Floor of a small gauging head carried by a robot. It holds the lower bearing of an upright spindle that screws a gauge into threads, and it ties the head's housing together.

From the spindle's axis: the upright back plate is 182 mm behind; the sheet front's inside is 25 mm ahead; the sheet sides are 106 mm apart inside, with the axis midway. One side is a door. Back plate, front and door all screw to the floor's edges.

The bearing is 15 × 32 × 9 mm and goes in from above, flush; a cap will hold it down, with screws 23 mm to each side. Below it the spindle is 19 mm thick. Four posts with M4 studs stand at ±17 mm lengthwise and ±32 mm across, and carry a 0.7 kg motor.

The gauge pushes up with 13 N at most, and its motor twists with 1.2 N m. 400 heads a year.

Loads are small; threads and the bearing set the thickness. A 12 mm plate of 6061-T6 takes the 9 mm bearing with a ledge under it, and has room for M5 and M4 threads in its edges. The outline is cut by laser, with 1 mm to spare at the back edge: a laser's cut can lean by 0.1 mm in 12 mm, which against the back plate would tip the floor's front by 1.7 mm. On the mill that edge is faced square, and the plate is bored and drilled.

The bearing's seat is 32 mm and 9 mm deep, open at the top. Below it a 26 mm hole leaves a ledge 3 mm wide under the outer ring, and clears the 19 mm spindle.

The plate is 207 × 105.6 mm, which gives 0.4 mm of play in the sheet housing. In mid-thickness, the edges have two M5 threads for the back plate, which carries the head, and two M4 each for front and door.

Six blind M4 threads in the top take posts and cap. They are 7.5 mm deep, enough for the posts' 6 mm studs.

The model, in CadQuery:

```python
"""Head floor.

X runs forward. The spindle's axis is at x = 294, y = 0, and the door is on the -Y side; z = 0 is the underside.
"""

import cadquery as cq

LEAD_IN = 0.5
PITCH = {4: 0.7, 5: 0.8}
AHEAD = (1, 0, 0)
BACK = (-1, 0, 0)
FAR = (0, -1, 0)
UP = (0, 0, 1)


def corners(u, v, about=(0, 0)):
    return [(about[0] + a * u, about[1] + b * v) for a, b in ((1, -1), (1, 1), (-1, 1), (-1, -1))]


B6002_OUTER, B6002_WIDE = 32, 9
HEAD_BACK, HEAD_PLATE, HEAD_FRONT, HEAD_HALF, HEAD_SHEET = 102, 10, 321, 55, 2
HEAD_DECK = 12
SPINDLE_AT = 294
GAUGE_POSTS = corners(17, 32, (SPINDLE_AT, 0))
KEEPERS = [(SPINDLE_AT, -23), (SPINDLE_AT, 23)]
DECK_SCREWS_Y, CASE_SCREWS_Y, DOOR_SCREWS_X = (-35, 35), (-44, 44), (140, 290)


def tap(body, d, depth, way, points):
    """Cuts tapped holes, with their core drillings, into the faces that look along way."""
    r = d / 2
    core, drilled = r - PITCH[d] / 2, depth + 3 * PITCH[d]
    tool = (
        cq.Workplane("XZ")
        .polyline([(0, 0), (r, 0), (r, -depth), (core, -depth), (core, -drilled), (0, -drilled - core * 0.364)])
        .close()
        .revolve(360, (0, 0, 0), (0, 1, 0))
        .val()
    )
    for p in points:
        body = body.cut(cq.Workplane(obj=tool.moved(cq.Plane(origin=p, normal=way).location)))
    return body


CASE_START, CASE_INSIDE = HEAD_BACK + HEAD_PLATE, HEAD_HALF - HEAD_SHEET
CASE_END = HEAD_FRONT - HEAD_SHEET

plate = (
    cq.Workplane("XY", origin=(CASE_START, -CASE_INSIDE, 0))
    .box(CASE_END - CASE_START, 2 * CASE_INSIDE - 0.4, HEAD_DECK, centered=False)
    .edges("|Z")
    .fillet(3)
)

# The spindle bearing's seat
plate = (
    plate.faces(">Z")
    .workplane(origin=(SPINDLE_AT, 0, HEAD_DECK))
    .cboreHole(26, B6002_OUTER, B6002_WIDE)
    .faces(">Z")
    .edges(cq.selectors.RadiusNthSelector(-1))
    .chamfer(LEAD_IN)
)

plate = tap(plate, 4, 7.5, UP, [(x, y, HEAD_DECK) for x, y in GAUGE_POSTS + KEEPERS])
plate = tap(plate, 5, 12, BACK, [(CASE_START, y, HEAD_DECK / 2) for y in DECK_SCREWS_Y])
plate = tap(plate, 4, 9, FAR, [(x, -CASE_INSIDE, HEAD_DECK / 2) for x in DOOR_SCREWS_X])
plate = tap(plate, 4, 9, AHEAD, [(CASE_END, y, HEAD_DECK / 2) for y in CASE_SCREWS_Y])

result = plate
```
